What it does: holds the stator, the rotor's rear bearing and the brake of a robot joint.

Heights from the joint's front seam:
- Stator 85 mm across, bonded in from the front, rear face at 69 mm. Its coils reach 74.5 mm and are 80.6 mm across. Three 1.6 mm cores leave sideways behind the stator.
- Bearing 30 x 42 x 7 mm from 76 mm, free to slide, with a spring 0.8 mm high behind it. The shaft is 30 mm.
- Brake, 80 mm across, on the rear face at 86 mm: three M3 screws on a 70 mm circle; 3.5 N·m.
- In front, a bearing carrier meets it at 37 mm and centres in the mouth of the case's stator seat, 2 mm deep.
- The joint housing has a ledge at 42 mm with a 91.4 mm opening. On the side away from the branch, a notch 12 mm wide, reaching 53 mm from the axis, lets the motor's cores pass as the case slides in. Twelve M4 screws on a 102 mm circle clamp carrier and case to it.

The motor's heat must reach the housing. 450 a year.

Stator and rear bearing must share an axis, or the rotor's air gap is uneven. I therefore bore the 85.05 mm stator seat and the 42.02 mm bearing seat from the front in one chucking. The material is 6061 bar, which also leads heat to the clamped flange.

The body is 91 mm across, so it slides through the ledge with 0.2 mm all round and keeps a wall of 3 mm. The flange is 5 mm thick, from 37 to 42 mm, with twelve 4.5 mm holes.

A shoulder 1.2 mm wide stops the stator at 69 mm. Behind it the bore is 82.6 mm, 1 mm clear of the coils. A 6.5 mm side hole lets the three cores out with a bush.

The rear wall is 10 mm thick. It gives the brake screws full threads and leaves a 2.2 mm lip for the spring to push against. The lip's 34 mm bore clears the shaft by 2 mm.

The part in OpenSCAD (millimetres):

```openscad
// Large motor case.

$fn = 192;
eps = 0.01;

LEAD_IN = 0.5;
GLUE = 0.05;
SPRING_T = 0.8;
CLEARANCE = [[2.5, 2.9], [3, 3.4], [4, 4.5], [5, 5.5], [6, 6.6], [8, 9]];

// z runs along the joint's axis from the turning seam to the cap
small_screw = 3;
screw = 4;
reducer_d = 110;
reducer_screws = [12, 102];  // count, circle
bearing = [30, 42, 7];       // bore, outside, width
carrier_end = 37;
ledge_z = 42;
case_d = 91;
case_wall = [76, 86];        // from z, to z
motor_d = 85;
motor_rim = 2.2;             // bare rim
stack_end = 69;
brake_screws = [3, 70];      // count, circle

// Motor case: flange, stator seat with its shoulder, rear wall with the floating bearing's seat
stator = (motor_d + GLUE) / 2;
clear = motor_d / 2 - motor_rim + 1;
seat = (bearing[1] + 0.02) / 2;
flange = reducer_d / 2 - 0.2;
lip = bearing[0] / 2 + 2;
floor_z = case_wall[0] + bearing[2] + SPRING_T;

// r, z, chamfer
case_outline = [
    [stator, carrier_end, LEAD_IN],
    [flange, carrier_end, 0.3],
    [flange, ledge_z, 0.8],
    [case_d / 2, ledge_z, 0],
    [case_d / 2, case_wall[1], LEAD_IN],
    [lip, case_wall[1], 0],
    [lip, floor_z, 0],
    [seat, floor_z, 0],
    [seat, case_wall[0], LEAD_IN],
    [clear, case_wall[0], 0],
    [clear, stack_end, 0],
    [stator, stack_end, 0]
];

// Where the motor's leads leave the case, and the hole's size.
lead_hole_z = (stack_end + case_wall[0]) / 2;
lead_hole_d = case_wall[0] - stack_end - 0.5;
lead_hole_depth = 6;

// A turned outline, (r, z, chamfer), with its chamfers worked in: (r, z)
function corners(points) =
    let (n = len(points))
    [for (i = [0 : n - 1])
        let (p = [points[i][0], points[i][1]], c = points[i][2])
        each c > 0
            ? [for (q = [points[(i + n - 1) % n], points[(i + 1) % n]])
                let (way = [q[0], q[1]] - p)
                p + c * way / norm(way)]
            : [p]
    ];

// Places on a bolt circle
module circle_of(count, pcd, start = 0) {
    for (k = [0 : count - 1])
        rotate([0, 0, start + 360 * k / count])
            translate([pcd / 2, 0, 0])
                children();
}

// A hole through everything from z0 to z1
module bore(d, z0, z1) {
    translate([0, 0, z0 - eps])
        cylinder(d = d, h = z1 - z0 + 2 * eps);
}

module case() {
    difference() {
        rotate_extrude()
            polygon(corners(case_outline));

        circle_of(reducer_screws[0], reducer_screws[1], start = 180 / reducer_screws[0])
            bore(lookup(screw, CLEARANCE), carrier_end, ledge_z);

        circle_of(brake_screws[0], brake_screws[1], start = 30)
            bore(small_screw, case_wall[0], case_wall[1]);

        translate([0, 0, lead_hole_z])
            rotate([0, -90, 0])
                bore(lead_hole_d, case_d / 2 - lead_hole_depth, case_d / 2);
    }
}

case();
```
